- Covers two toothed belts on the underside of a robot's wrist fork.
- Datum: the joint axis at x = y = 0; z = 0 is the cover's joint face and z points away from the fork. The far belt shaft is at x = −235.
- Fork: a milled face whose outline is a radius of 72 round the joint axis and 57 round the other shaft, joined by tangents. M4 threads at (−235, ±51), (−115, ±55) and (20, ±58). A flat gasket 1.2 thick lies between.
- Inside: pulleys up to radius 30 on these two shafts, whose ends reach z = 25.3, and on a shorter one at x = −165. A tension roller 42 across at (−58, 20.8) reaches z = 22.3, and its screw head z = 24.3. It presses on its belt's back and turns on an eccentric round (−61, 20.8): away from the near side wall to tighten the belt, and up to 3 mm nearer to slacken it.
- It rides at the arm's far end, so weight counts, and it gets knocked. IP64.
- We make 200 a year and can't pay for a permanent mould.

This is a long shallow bowl with a flat rim. Milling it from solid would turn most of the block to chips, and a permanent mould doesn't pay at 200 a year. So it is sand-cast in A356, and only the rim and the screws' places are machined.

The pocket is 29 mm deep, which leaves 3.7 mm over the shaft ends. The tension roller sets its width. A radius of 46 at the joint would leave about 1.5 mm between the side wall and the roller at its nominal place. That is too little: a belt 0.6 mm short, which is within the usual tolerance, sets the roller 0.9 mm further out, and the wall stays as cast and can stray by more than the rest. Turned fully outward, the roller would even stand 1.5 mm inside the wall. So the pocket's radius at the joint is 50, which leaves 4.6 mm at the nominal place and 1.5 mm with the eccentric turned fully outward. The roof is 5 mm thick, and the side wall is thinnest behind the two middle notches, at 4 mm. The pocket's sides slope about 7° and the outside about 18°, so the pattern draws easily, and rounded edges shed knocks.

The rim is 15 mm wide at the narrow end and 20 mm at the joint, room for gasket and screws. The six heads sit in 10 mm notches open to the outside, only 8 mm above the rim. M4 × 16 screws then reach the fork, and a straight key gets at them.

CAD program (build123d, mm):

```python
"""Belt cover."""

import math
from types import SimpleNamespace as Sizes
from build123d import *

PITCH = {3: 0.5, 4: 0.7, 5: 0.8, 6: 1, 8: 1.25, 10: 1.5, 12: 1.75, 16: 2, 20: 2.5}
CLEAR = {3: 3.4, 4: 4.5, 5: 5.5, 6: 6.6, 8: 9, 10: 11, 12: 13.5, 16: 17.5, 20: 22}
CAP_HEAD = {3: (5.5, 2.5), 4: (7, 3), 5: (8.5, 4), 6: (10, 5), 8: (13, 6), 10: (16, 8), 12: (18, 10)}  # ISO 4762: head, key
NO_WASHER = Sizes(d=0, t=0)
GASKET = Sizes(t=1.5, fitted=1.2)
STOCK = 3
HERE, FLIP = Location(), Rot(180, 0, 0)


def facing(origin, z, x=None):
    """A place at origin whose z axis points that way."""
    return Location(Plane(origin, x_dir=x or ((0, 1, 0) if z[1] == 0 else (0, 0, 1) if z[2] == 0 else (1, 0, 0)), z_dir=z))


def polar(r, angle):
    return r * math.cos(math.radians(angle)), r * math.sin(math.radians(angle))


def grid(xs, ys, z=0):
    return [Pos(x, y, z) for x in xs for y in ys]


def screws(frame, spots, m, length, grip, washer=NO_WASHER):
    """A set of like screws: their seats, thread, length, the thickness that they clamp, and their washers. All are grade 10.9, set with a sealing thread lock."""
    return Sizes(places=[frame * s for s in spots], m=m, length=length, grip=grip, washer=washer, depth=math.ceil(length - washer.t - grip + 1.5 * PITCH[m]))


SHOULDER_OUT = 350
SHOULDER_UP = 815
LINK_L = 850
ELBOW_UP = 145
ARM_L = 820
POSE = {"A1": -55, "A2": -82, "A3": 109, "A4": 108, "A5": 60, "A6": -123}
PLATE = Sizes(d=680, t=40)  # the robot's floor plate
COLUMN = Pos(0, 0, PLATE.t)
SHOULDER = facing((0, -SHOULDER_OUT, SHOULDER_UP), (-1, 0, 0), (0, 0, 1))
LINK = COLUMN * SHOULDER * Rot(0, 0, -90 - POSE["A2"])
ARM = LINK * Pos(LINK_L, 0, 0) * Rot(0, 0, -POSE["A3"])
FORK = ARM * Pos(ARM_L, ELBOW_UP, 0) * Rot(-POSE["A4"], 0, 0)
FORK_BODY = Sizes(flange=18, throat=-129, gap=(-70, 97), arch=28, top=115, bottom=-96, floor=-78, tip=80, room=64, mouth=116, cap_d=138, cap_t=8, cap_spigot=5.5, plug_seat=120, plug_t=5, keepers=64)
COVER = Sizes(radii=(57, 72), deep=34, wall=5, pocket=(40, 50))  # radii at the far shaft and at the joint; the pocket clears the tension roller turned fully outward
CROSS_5 = -235
BELT_COVER = FORK * Pos(0, 0, FORK_BODY.bottom - GASKET.fitted) * FLIP
COVER_SPOTS = grid([CROSS_5], (-51, 51)) + grid([-115], (-55, 55)) + grid([20], (-58, 58))
COVER_SCREWS = screws(BELT_COVER * Pos(0, 0, 8), COVER_SPOTS, 4, 16, 8 + GASKET.fitted)


def outline(points):
    """A sketch through (x, y) or (x, y, corner radius); a negative radius is a chamfer."""
    with BuildSketch() as sketch:
        Polygon(*[p[:2] for p in points], align=None)
        for x, y, radius in (p for p in points if len(p) == 3):
            (fillet if radius > 0 else chamfer)(sketch.vertices().sort_by_distance((x, y, 0))[0], abs(radius))
    return sketch.sketch


def turned(profile):
    """A solid of revolution about z through (r, z) or (r, z, corner radius)."""
    with BuildPart() as part:
        with BuildSketch(Plane.XZ):
            add(outline(profile))
        revolve(axis=Axis.Z)
    return part.part


def sleeve(d, bore, z0, z1):
    return turned([(bore / 2, z0), (d / 2, z0), (d / 2, z1), (bore / 2, z1)])


def cut(tool, *places):
    with Locations(*places or [HERE]):
        add(tool, mode=Mode.SUBTRACT)


def seats(fixing, frame):
    return [frame.inverse() * p for p in fixing.places]


def counterbore_d(m, washer=NO_WASHER):
    return max(CAP_HEAD[m][0] + (1 if m < 8 else 2), washer.d + 0.5)


def clearance_holes(fixing, frame, sunk=0):
    cut(sleeve(CLEAR[fixing.m], 0, -fixing.grip - 1, 1), *seats(fixing, frame))
    if sunk:
        cut(sleeve(counterbore_d(fixing.m, fixing.washer), 0, 0, sunk), *seats(fixing, frame))


def cover_plan(radii):
    """A round at the far belt shaft and one at the joint axis, joined by their tangents."""
    lean = 90 + math.degrees(math.asin((radii[1] - radii[0]) / -CROSS_5))
    with BuildSketch() as plan:
        with BuildLine():
            rear = ThreePointArc(*[Vector(CROSS_5, 0) + Vector(polar(radii[0], a)) for a in (lean, 180, -lean)])
            front = ThreePointArc(*[polar(radii[1], a) for a in (-lean, 0, lean)])
            Line(rear @ 1, front @ 0)
            Line(front @ 1, rear @ 0)
        make_face()
    return plan.sketch


def belt_cover_skin():
    with BuildPart() as skin:
        loft([Pos(0, 0, z) * cover_plan([r - inset for r in COVER.radii]).face() for z, inset in ((-STOCK, -1), (COVER.deep, 11))])
        fillet(skin.faces().sort_by(Axis.Z)[-1].edges(), 9)
    return skin.part


def belt_cover_room():
    with BuildPart() as room:
        loft([Pos(0, 0, z) * cover_plan([r - inset for r in COVER.pocket]).face() for z, inset in ((-STOCK, -2), (COVER.deep - COVER.wall, 2))])
        fillet(room.faces().sort_by(Axis.Z)[-1].edges(), 4)
    return room.part


COVER_NOTCHES = [p * Pos(0, math.copysign(15, p.position.Y)) * SlotCenterToCenter(30, 10, rotation=90) for p in seats(COVER_SCREWS, BELT_COVER)]

with BuildPart() as cover:
    add(belt_cover_skin())
    cut(belt_cover_room())
    split(bisect_by=Plane.XY)
    for notch in COVER_NOTCHES:
        extrude(notch, amount=COVER.deep, mode=Mode.SUBTRACT)
    clearance_holes(COVER_SCREWS, BELT_COVER)

result = cover.part
```
